Design the left front arm of a folding drone. x is outboard, y aft, z up from the ground.

It turns 110° rearward about an upright axis at (23, -51), between steel flanges at z 26.5 and 40.2. Inside, from below, go a 6.9 mm steel barrel, a sliding cam with keys 8.4 x 1.6 set 55° forward of outboard, and a 6.2 mm spring pushing up with 24 N, its top at 38.9. A 3 mm post runs through. Open, the arm meets a body post 8 to 10 mm from the axis, 130° round from outboard toward aft.

The motor, 15.8 across, stands at (88, -85, 47.7) on three M2 screws on a 9 mm circle and lifts 2.4 N. A leg unit enters below it; its two 1.4 screws are 11 apart. Its leg stands on the pod's outer side, 10.5° forward of outboard, and folds in under the arm about a pin 2 mm out from the motor's axis at z 30.4. When down, the leg's flat inner face is 6 mm out from that axis, reaches up to z 33.3 and stops on the pod. Three wires, 1.8 at most, run from motor to hinge and leave beside it. A separate cover closes the underside at z 27.9. 30,000 a year.

The motor's 2.4 N at 73 mm gives 175 N mm at the hinge. An inverted channel carries that easily and lets the wires be laid in from below, so I mould one in PA6-GF30 with 1.2 mm walls. It is about 12 mm deep, and a rib under its top runs from hinge to motor. Stress along the beam is about 2.5 MPa.

The knuckle is 10.6 mm across. Its bore tapers slightly for draft and ends in a floor at z 38.9 for the spring; two keyways stop the sliding cam from turning. Because the channel opens beside the knuckle for the wires, a tie above them joins knuckle and front wall.

A heel on the knuckle meets the body's post. It is cut away below z 36.2, so the wires pass under it.

The motor stands on a 2 mm plate on top of a round pod, with a hole for its wires. Posts inside the pod take the leg unit's screws.

The model, in build123d:

```python
"""Left front arm."""

import math
from functools import cache
from build123d import *

WALL = 1.2
DRAFT = 0.7
SMALL_BOSS, SMALL_PILOT, SMALL_CLEAR, SMALL_WELL = 3.2, 1.1, 1.6, 3.0  # for 1.4 thread-forming screws
FRONT_HINGE, FRONT_MOTOR, FRONT_FOLD = (23, -51), (88, -85), 110  # each arm folds until it lies on the flank
LEG_PIVOT = (2, 30.4)
POD_D, POD_TOP, POD_PLATE = (17, 16), 47.7, 2
FRONT_ARM = [(21.2, -59.9), (60, -86.4, 8), (85, -91), (86.8, -81.4), (65, -77.4, 8), (24.4, -48.3)]
FRONT_ARM_Z = (26.7, 27.9, 33.4, 40.2)  # underside, seam, crease, top
FRONT_TIE, FRONT_TIE_Z = [(23, -55), (26, -55), (29.8, -64.2), (26.6, -62.1)], 34.8  # from the knuckle to the front wall, over the wires
FRONT_TIP_ANGLE = -10.5
FRONT_ARM_SCREWS = [(33.5, -60.2), (66, -81.4)]
LEG_FACE = 6
LEG_TOP = 33.3
BRACKET_Z, BRACKET_SCREW = (26.4, 29), (1.1, 5.5)
KNUCKLE_D = 10.6
KNUCKLE_BORE = 7
KNUCKLE_FLOOR = 12.2
HINGE_POST_BORES = (3.12, 3.4)
CAM_VALLEY, CAM_LIFT = 1.6, 1.3
CAM_RAMP = 22
CAM_PRELOAD = 7
SLIDER_LIFT = CAM_LIFT * CAM_PRELOAD / CAM_RAMP  # the sliding cam stands so far up its ramp at the stop
SLIDER_Z, SLIDER_T, SLIDER_KEY = CAM_VALLEY + CAM_LIFT + SLIDER_LIFT, 2, (1.6, 8.4)
HEEL_ANGLE, HEEL_REACH, HEEL_Z = 130, 10, 36.2  # a heel on the knuckle stops the open arm on the body's post
MOTOR_PCD, MOTOR_WIRE_R = 9, 5
ACROSS = Plane.XZ


def outline(points, z=0, at=Plane.XY):
    """A closed wire through corners (x, y) or (x, y, radius)."""
    spots, corners, edges = [Vector(*p[:2], z) for p in points], [], []
    for k, (spot, point) in enumerate(zip(spots, points)):
        back, on = spots[k - 1] - spot, spots[(k + 1) % len(spots)] - spot
        if len(point) == 2 or not point[2]:
            corners.append([spot])
            continue
        half = math.radians(back.get_angle(on)) / 2
        reach = min(point[2] / math.tan(half), 0.49 * back.length, 0.49 * on.length)
        back, on = back.normalized(), on.normalized()
        corners.append([spot + back * reach, spot + (back + on).normalized() * reach * (1 - math.sin(half)) / math.cos(half), spot + on * reach])
    for corner, following in zip(corners, corners[1:] + corners[:1]):
        edges += [Edge.make_three_point_arc(*corner)] if len(corner) == 3 else []
        edges.append(Edge.make_line(corner[-1], following[0]))
    return at * Wire(edges)


def inset(points, by):
    """The corners of an outline that lies so far inside the given one."""
    spots, moved = [Vector(*p[:2]) for p in points], []
    sense = math.copysign(1, sum(a.cross(b).Z for a, b in zip(spots, spots[1:] + spots[:1])))
    for k, (spot, point) in enumerate(zip(spots, points)):
        a, b = (spot - spots[k - 1]).normalized(), (spots[(k + 1) % len(spots)] - spot).normalized()
        to = spot + Vector(-a.Y - b.Y, a.X + b.X) * (sense * by / (1 + a.dot(b)))
        radius = max(point[2] - by * sense * math.copysign(1, a.cross(b).Z), 0.3) if len(point) > 2 and point[2] else 0
        moved.append((to.X, to.Y, radius))
    return moved


def rect(x0, x1, y0, y1, radius=0):
    return [(x0, y0, radius), (x1, y0, radius), (x1, y1, radius), (x0, y1, radius)]


def stack(*levels, at=Plane.XY, ruled=True):
    """A loft through levels (height, corners)."""
    return Solid.make_loft([outline(points, z, at) for z, points in levels], ruled)


def rise(length, angle=DRAFT):
    return abs(length) * math.tan(math.radians(angle))


def prism(points, root, tip, draft=0, at=Plane.XY):
    """An outline drawn from root to tip, narrowing by its draft."""
    if draft:
        return stack((root, points), (tip, inset(points, rise(tip - root, draft))), at=at)
    return Solid.extrude(Face(outline(points, root, at)), at.z_dir * (tip - root))


def rib(x0, x1, y0, y1, root, tip, radius=0):
    return prism(rect(x0, x1, y0, y1, radius), root, tip, DRAFT)


def turned(profile, at=Plane.XY):
    """Corners (r, z) turned about the plane's normal."""
    return at * Solid.revolve(Face(outline(profile, at=Plane.XZ)), 360, Axis.Z)


def post(x, y, root, tip, d, draft=DRAFT, at=Plane.XY):
    """A round boss or core pin, d across at its tip."""
    return turned([(0, root), (d / 2 + rise(tip - root, draft), root), (d / 2, tip), (0, tip)], at.moved(Location()).shift_origin(at.from_local_coords((x, y, 0))))


def pin(x, y, z0, z1, d, at=Plane.XY):
    return post(x, y, z0, z1, d, 0, at)


def common(solid, *others):
    """What the solids have in common."""
    for other in others:
        solid = Compound(solid.intersect(other).solids())
    return solid


def heading(origin, angle, z=0):
    """A level frame whose x points along that angle."""
    return Plane(Location((*origin[:2], z), (0, 0, angle)))


def cut(*tools):
    add([solid for tool in tools for solid in tool.solids()], mode=Mode.SUBTRACT)


def join(*features):
    add([solid for feature in features for solid in feature.solids()])


FRONT_TIP, HEEL = heading(FRONT_MOTOR, FRONT_TIP_ANGLE), heading(FRONT_HINGE, HEEL_ANGLE)
FRONT_SEAT = Location((*FRONT_HINGE, FRONT_ARM_Z[0]))


def knuckle_room(key_angle):
    """Bore, keyways and the hole for the cam's post, opening downward."""
    wide, long = SLIDER_KEY[0] / 2 + 0.14, SLIDER_KEY[1] / 2 + 0.14
    return [turned([(0, -1), (KNUCKLE_BORE / 2 + 0.3, -1), (KNUCKLE_BORE / 2 + 0.3, 0), (KNUCKLE_BORE / 2 + 0.03, 0.3), (KNUCKLE_BORE / 2 - 0.09, KNUCKLE_FLOOR), (HINGE_POST_BORES[0] / 2, KNUCKLE_FLOOR), (HINGE_POST_BORES[0] / 2, 15), (0, 15)]),
            Rot(Z=key_angle) * rib(-long, long, -wide, wide, -1, SLIDER_Z + SLIDER_T + CAM_LIFT + 0.2, 0.3)]


def arm_solid(plan, heights, wall=0):
    """An arm with its creased flanks, or the channel in it."""
    _, seam, crease, top = heights
    if wall:
        return stack((seam - 3, inset(plan, wall - 0.04)), (crease, inset(plan, wall + 0.07)), (top - wall, inset(plan, wall + 1)))
    return stack((seam, plan), (crease, inset(plan, 0.07)), (top - 0.6, inset(plan, 1)), (top, inset(plan, 1.6)))


def pod_solid(tip, wall=0):
    """A motor pod, or the room in it."""
    low, high = POD_D
    return turned([(0, BRACKET_Z[0] - bool(wall)), (low / 2 - wall, BRACKET_Z[0] - bool(wall)), (high / 2 - wall, POD_TOP - POD_PLATE * wall / WALL), (0, POD_TOP - POD_PLATE * wall / WALL)], tip)


def pod_blend(tip, plan, top):
    radius = POD_D[1] / 2
    return common(turned([(0, top - 1), (radius + 6.5, top - 1), (radius + 6.5, top - 0.02), (radius + 0.1, top + 0.05, 3), (radius - 0.1, top + 5), (0, top + 5)], tip), prism(inset(plan, 1.7), top - 2, top + 6, 1))


MOTOR_SCREWS = [(MOTOR_PCD / 2 * math.cos(math.radians(a)), MOTOR_PCD / 2 * math.sin(math.radians(a))) for a in (0, 120, 240)]


def motor_holes(tip):
    return [pin(x, y, POD_TOP - POD_PLATE - 0.1, POD_TOP + 1, d, tip) for x, y, d in [(0, 0, 4.6), (-MOTOR_WIRE_R, 0, 2.6), *[(*at, 2.2) for at in MOTOR_SCREWS]]]


def cover_well(x, y, top):
    """A sunk screw seat in an arm's top, and what is cut from it."""
    return post(x, y, top - 0.5, top - 2.6, SMALL_WELL + 1.8), [post(x, y, top + 1, top - 1.4, SMALL_WELL), pin(x, y, top - 3, top, SMALL_CLEAR), pin(x, y, top - 4, top - 2.6, SMALL_BOSS + 0.4)]


def front_channel(wall=WALL):
    """The front arm's channel; it opens beside the knuckle, for the wires."""
    (x0, y0), (x1, y1) = FRONT_ARM[0], FRONT_ARM[-1]
    return arm_solid([(x0 - 4.1, y0 + 2.8), *FRONT_ARM[1:-1], (x1 - 4.1, y1 + 2.9)], FRONT_ARM_Z, wall)


def leg_sweep():
    """What the leg's inner face passes over as it folds."""
    pivot_u, pivot_z = LEG_PIVOT
    return prism(rect(pivot_u, 12, 20, pivot_z), -9, 9, at=ACROSS).cut(pin(*LEG_PIVOT, -9, 9, 2 * (LEG_FACE - pivot_u - 0.12), ACROSS))


def leg_notch():
    return FRONT_TIP * prism([(LEG_FACE - 0.16, 25), (12, 25), (12, LEG_TOP + 0.2), (LEG_FACE, LEG_TOP + 0.2)], -8, 8, at=ACROSS).fuse(leg_sweep())


def under_heel():
    return turned([(KNUCKLE_D / 2 + 0.03, FRONT_ARM_Z[1]), (12, FRONT_ARM_Z[1]), (12, HEEL_Z), (KNUCKLE_D / 2 + 0.15, HEEL_Z)], heading(FRONT_HINGE, 0))


def heel():
    """Its flank lies on the x axis of HEEL; the wires pass under it."""
    _, seam, _, top = FRONT_ARM_Z
    return prism(inset([(2.4, 0), (HEEL_REACH, 0, 0.5), (HEEL_REACH, 2.2, 1), (2.4, 4.2)], -rise(HEEL_Z - seam)), seam, top, DRAFT, HEEL)


@cache
def make_left_front_arm():
    under, seam, _, top = FRONT_ARM_Z
    spine = [tuple((u + v) / 2 for u, v in zip(a[:2], b[:2])) for a, b in ((FRONT_ARM[0], FRONT_ARM[5]), (FRONT_ARM[1], FRONT_ARM[4]), (FRONT_ARM[2], FRONT_ARM[3]))]
    wells = [cover_well(x, y, top) for x, y in FRONT_ARM_SCREWS]
    with BuildPart() as arm:
        join(arm_solid(FRONT_ARM, FRONT_ARM_Z), pod_solid(FRONT_TIP), pod_blend(FRONT_TIP, FRONT_ARM, top))
        cut(front_channel(), prism(rect(0, 120, -120, 0), 0, seam))
        # A rib runs under the top wall from knuckle to pod
        join(prism([*[(x, y - 0.5) for x, y in spine], *[(x, y + 0.5) for x, y in spine[::-1]]], top - 1, top - 3.6, 1), prism(FRONT_TIE, top - 1, FRONT_TIE_Z, 1), *[seat for seat, _ in wells])
        cut(pod_solid(FRONT_TIP, WALL))
        join(turned([(0, under), (KNUCKLE_D / 2, under), (KNUCKLE_D / 2, seam), (KNUCKLE_D / 2 - 0.15, top), (0, top)], heading(FRONT_HINGE, 0)),
             common(post(*FRONT_HINGE, top, seam, KNUCKLE_D + 0.02), arm_solid(FRONT_ARM, FRONT_ARM_Z)), heel().cut(under_heel()),
             *[common(post(BRACKET_SCREW[0], v, POD_TOP - 1, BRACKET_Z[1], SMALL_BOSS - 0.2, 0.55, FRONT_TIP), pod_solid(FRONT_TIP, WALL / 2)) for v in (BRACKET_SCREW[1], -BRACKET_SCREW[1])])
        cut(*[FRONT_SEAT * tool for tool in knuckle_room(-FRONT_FOLD / 2)], *motor_holes(FRONT_TIP), leg_notch(), *[tool for _, tools in wells for tool in tools],
            *[pin(BRACKET_SCREW[0], v, BRACKET_Z[1], BRACKET_Z[1] + 4.6, SMALL_PILOT, FRONT_TIP) for v in (BRACKET_SCREW[1], -BRACKET_SCREW[1])])
    return arm.part


result = make_left_front_arm()
```
